Design the moving upper half of a positioner's cross stage, one shape for three towers; 120 a year. It travels 31 mm each way along y. Datum, in mm: the guide's centre, depths from the top face, where a wedge sits.

- Base: 32 x 82, floor at depth 7.5. Its drive wall, x = 9 to 16, rises to depth 2.8.
- Two guide bars, 80 x 3.9 x 4.5, tops at depth 2.5, centred at x = ±6.55, with M1.6 threads at y = ±5, ±15, ±25, ±35.
- A drive tip presses the +x bar from outside. The -x bar must be adjustable sideways at depth 5, to preload the rollers.
- Wedge: M2 screws at (0, 35) with (0, 20) or (-12, 35), or at (0, -35) with (-12, -35); 2 mm pins at (-6.9, 31) and (6.9, 39), or the same at -y.
- A 2 mm pin at x = -13.5, y = 0 runs in the floor's slot and ends the travel.
- Load: 10 N down, 5 N sideways.

The drive tip has to reach the +x bar from outside, so the slide cannot have a wall there. Its section is an L: a roof 2.5 thick over both bars, and one wall 7 wide at -x. Roof and wall each run 0.3 clear of the base. It is milled from 6061 aluminium, which is light on a moving axis and needs no tooling for 120 a year.

The wall holds four M2 set screws at depth 5, which push the -x bar against the rollers. They stand at y = ±10.5 and ±31.5, between the M2 threads in the top. Those are 5 deep in the wall and would otherwise run into them. The travel pin is pressed into the wall from below.

Sixteen M1.6 screws hold the bars. Their heads are sunk 1.7, so that the wedge sits flat, and 0.8 of roof remains under them.

Each end has its own pair of pin holes, so the same slide carries a wedge at either end. The wedge's M2 threads belong to a grid of 3 x 6.

The part in CadQuery (millimetres):

```python
"""Cross slide. z runs up from the underside of the base; the top face, from which the brief gives depths, is at z = 11.5."""

import math
import cadquery as cq

SEATS = {1.6: (2, 3.4, 1.7), 2: (2.2, 4.2, 2.2), 4: (4.5, 8, 3.5)}  # by thread: clearance hole, counterbore, its depth
TAP_DEEP = 5
PIN_D, PIN_DEEP = 2, 3.5  # ISO 2338 m6 in holes reamed H7
LONG_BAR = 80
BAR_W = 3.9
BAR_SEAT = 2.5
BAR_PITCH = 10
GUIDE_W = 17
BAR_X = (GUIDE_W - BAR_W) / 2
STAGE_W, STAGE_L, STAGE_H, FLOOR_T, WINDOW_W, SEAM = 32, 82, 11.5, 4, 18, 0.3
AXIS_Z, ROOF_Z, WALL_T = FLOOR_T + BAR_SEAT, FLOOR_T + 2 * BAR_SEAT, (STAGE_W - WINDOW_W) / 2
LIMIT_X = -13.5
GIB_YS = (-31.5, -10.5, 10.5, 31.5)
SLIDE_XS, SLIDE_YS = (-12, 0, 12), (-35, -20, -5, 5, 20, 35)  # M2
SPLAY = 30
WEDGE_DOWEL = 8


def bar_grid(length, rows=2):
    return 2 * BAR_X, BAR_PITCH, rows, length // BAR_PITCH


SPLAYED = cq.Vector(math.cos(math.radians(SPLAY)), math.sin(math.radians(SPLAY)))
SLIDE_DOWELS = [(t * SPLAYED.x, end * (SLIDE_YS[-1] + t * SPLAYED.y)) for end in (1, -1) for t in (-WEDGE_DOWEL, WEDGE_DOWEL)]

slide = (
    cq.Workplane("XY", origin=(0, 0, STAGE_H))
    .rect(STAGE_W, STAGE_L)
    .extrude(ROOF_Z - STAGE_H)
    .moveTo(-(STAGE_W - WALL_T) / 2, 0)
    .rect(WALL_T, STAGE_L)
    .extrude(FLOOR_T + SEAM - STAGE_H)
    .rarray(*bar_grid(LONG_BAR))
    .cboreHole(*SEATS[1.6])
    .pushPoints([(x, y) for x in SLIDE_XS for y in SLIDE_YS])
    .hole(2, TAP_DEEP)
    .pushPoints(SLIDE_DOWELS)
    .hole(PIN_D)
)

limit_pin = cq.Workplane("XY", origin=(LIMIT_X, 0, FLOOR_T + SEAM)).circle(PIN_D / 2).extrude(PIN_DEEP)
gib_screws = (
    cq.Workplane("YZ")
    .pushPoints([(y, AXIS_Z) for y in GIB_YS])
    .circle(2 / 2)
    .extrude(STAGE_W, both=True)
)

result = slide.cut(limit_pin).cut(gib_screws)
```
